A toy robot needs a left hand: a closed cartoon fist with a thumb, in scale with a forearm about 12 mm thick. It is rigid and grips nothing.

It plugs into the forearm, which closes round it in two halves. From the forearm's end face inward there is a bore of 5.35 mm for 1.8 mm, then a chamber of 7.65 mm down to a depth of 8.7 mm. From 6.8 mm down, the bosses round the forearm's two locating pegs stand in the chamber, so whatever plugs in must end before them. The fist must turn all the way round by hand and stay where it is left, at 5 to 15 mN m.

A child will hang the toy by its hand, so allow for 90 N straight out, held for 10 s. Used indoors; 100,000 lefts a year.

The forearm closes round the wrist, so a headed peg moulded with the fist is enough, and the whole hand is one ABS piece.

The peg's neck is 5.1 mm and its head 7.4 mm, each 0.25 mm smaller than its hole. It ends 6.3 mm deep, 0.5 mm short of the bosses. The head catches the cuff on 20.5 mm², so 90 N bears at 4.4 MPa. A groove 1.15 mm deep in the head takes an O-ring of 5 mm bore and 1.5 mm cord, which the chamber squeezes by 15% for friction. Squeezed so, a nitrile ring of 70 Shore A presses with about 13 N. With a trace of grease, at a friction of about 0.25, it slips on its 5.1 mm seat at 8 mN m. Dry, at about 0.6, it would take 20 mN m, which is too stiff, so it must be greased. The pull runs through the neck, where the section left round a 1.6 mm core hole is 18 mm², so it sees 5 MPa. The groove lies deeper than the face that bears, and leaves a flange 1.45 mm thick at its root in front of it. With 90 N on a lever of 0.67 mm all round, this flange bends at about 11 MPa; ABS yields at about 40.

The fist is 9.4 mm wide. Solid, it would sink, so it is hollowed from the side away from the thumb, leaving a 1.5 mm wall on the thumb's side, 2.5 mm through the thumb itself, and 2 to 3 mm round the rest. Thumb and fingers are thick enough to sink a little, so look there on the first mouldings.

The fingers are moulded in one and parted by three creases, which slides in the mould form. A further slide cores the peg.

CAD program (build123d, mm):

```python
"""Left fist."""

import math
from build123d import *

WALL = 1.5
DRAFT = 1
CORE_DRAFT = 0.6
PLAY = 0.1
GROOVE_W = 2
GROOVE_DEEP = 1.15
WRIST_D, WRIST_HEAD, WRIST_L, CUFF_WALL = 5.1, 7.4, 6.3, 1.8
FIST = ((0.6, 3.1, 1.6), (0.6, -3.8, 1.5), (2.9, -9.2, 1.5), (6.5, -9.8, 1.5), (9.5, -6.5, 1.5), (9.5, -2.2, 1.5), (4.8, 2.1, 3))
FIST_W = 9.4
GRIP = ((2.5, 1, 0.9), (2.5, -3, 1.5), (5.2, -8.4, 1.5), (7.8, -3.8, 1.5))
THUMB = ((1.6, -0.2, 0.9), (1.6, -3.5, 1.5), (4.4, -7.9, 0.9), (6.8, -6.7, 0.9), (4.6, -1, 1.5))


def lofted(faces, ruled=False):
    return Solid.make_loft([face.outer_wire() for face in faces], ruled)


def outline(points, grow=0, z=0):
    """A face from corners (x, y) or (x, y, radius), listed anticlockwise, and grown all round."""
    corners = [Vector(p[0], p[1], z) for p in points]
    moved = []
    for before, corner, after in zip(corners[-1:] + corners, corners, corners[1:] + corners[:1]):
        a, b = ((q - p).normalized().cross(Vector(0, 0, 1)) for p, q in ((before, corner), (corner, after)))
        moved.append(corner + (a + b) * (grow / (1 + a.dot(b))))
    face = Face(Wire.make_polygon(moved))
    for point, corner in zip(points, moved):
        if len(point) > 2:
            face = face.fillet_2d(point[2] + grow, [face.vertices().sort_by_distance(corner)[0]])
    return face


def taper(length, draft=DRAFT):
    return abs(length) * math.tan(math.radians(draft))


def block(points, root, tip, draft=DRAFT, grow=0):
    """A rib, pad or pocket along z: the outline holds at its tip, and the draft widens it toward its root."""
    return lofted([outline(points, grow + taper(tip - root, draft), root), outline(points, grow, tip)], ruled=True)


def pin(at, d, root, tip, draft=CORE_DRAFT):
    """A boss, peg or cored hole along z: d holds at its tip, and the draft widens it toward its root."""
    plane = Plane((*at, root), x_dir=(0.8, 0.6, 0), z_dir=(0, 0, tip - root))
    if not draft:
        return Solid.make_cylinder(d / 2, abs(tip - root), plane)
    return Solid.make_cone(d / 2 + taper(tip - root, draft), d / 2, abs(tip - root), plane)


def turned(points):
    """A body of revolution about z from corners (r, z) or (r, z, radius), listed anticlockwise."""
    return Solid.revolve(Plane.XZ * outline(points), 360, Axis.Z)


def ring_groove(d, z=0):
    """The groove for an O-ring round a journal on the z axis; its flanks have draft."""
    root, half = d / 2 - GROOVE_DEEP, GROOVE_W / 2
    return turned([(root, z - half + 0.05), (d / 2 + 0.2, z - half - 0.05), (d / 2 + 0.2, z + half + 0.05), (root, z + half - 0.05)])


OUTWARD = {1: Rot(0, 90, 0), -1: Rot(0, -90, 0)}  # turns z into +x or -x


def wrist_core(root=-WRIST_L - 1):
    return OUTWARD[1] * pin((0, 0), 1.6, root, 0.6)


half, neck = FIST_W / 2, -CUFF_WALL - PLAY
with BuildPart() as fist:
    loft([outline(FIST, grow, z) for grow, z in ((-1.1, -half), (-0.1, 1.2 - half), (0, 0), (-0.1, half - 1.2), (-1.1, half))], ruled=True)
    for a, b in zip(FIST[2:5], FIST[3:6]):  # curled fingers in one, parted by creases
        a, b = Vector(a[:2]), Vector(b[:2])
        with BuildSketch(Plane(a, x_dir=(0, 0, 1), z_dir=b - a).offset(-1)):
            with GridLocations(2, 1, 3, 1):
                RegularPolygon(0.5, 4)
        extrude(amount=(b - a).length + 2, mode=Mode.SUBTRACT)
    loft([outline(THUMB, grow, z) for grow, z in ((0.1, 3), (0, half + 0.3), (-0.7, half + 1))], ruled=True)
    add(block(GRIP, -half, half - WALL), mode=Mode.SUBTRACT)  # hollow of the fist
    with BuildSketch():  # wrist and headed peg
        add(outline([(-WRIST_L, 0), (1.5, 0), (1.2, 3.2), (0.15, 3.2), (0.05, WRIST_D / 2), (neck, WRIST_D / 2),
                     (neck - 0.1, WRIST_HEAD / 2), (0.15 - WRIST_L, WRIST_HEAD / 2, 0.4)]))
    revolve(axis=Axis.X)
    add([wrist_core(), OUTWARD[1] * ring_groove(WRIST_HEAD, GROOVE_W - WRIST_L)], mode=Mode.SUBTRACT)

result = fist.part
```
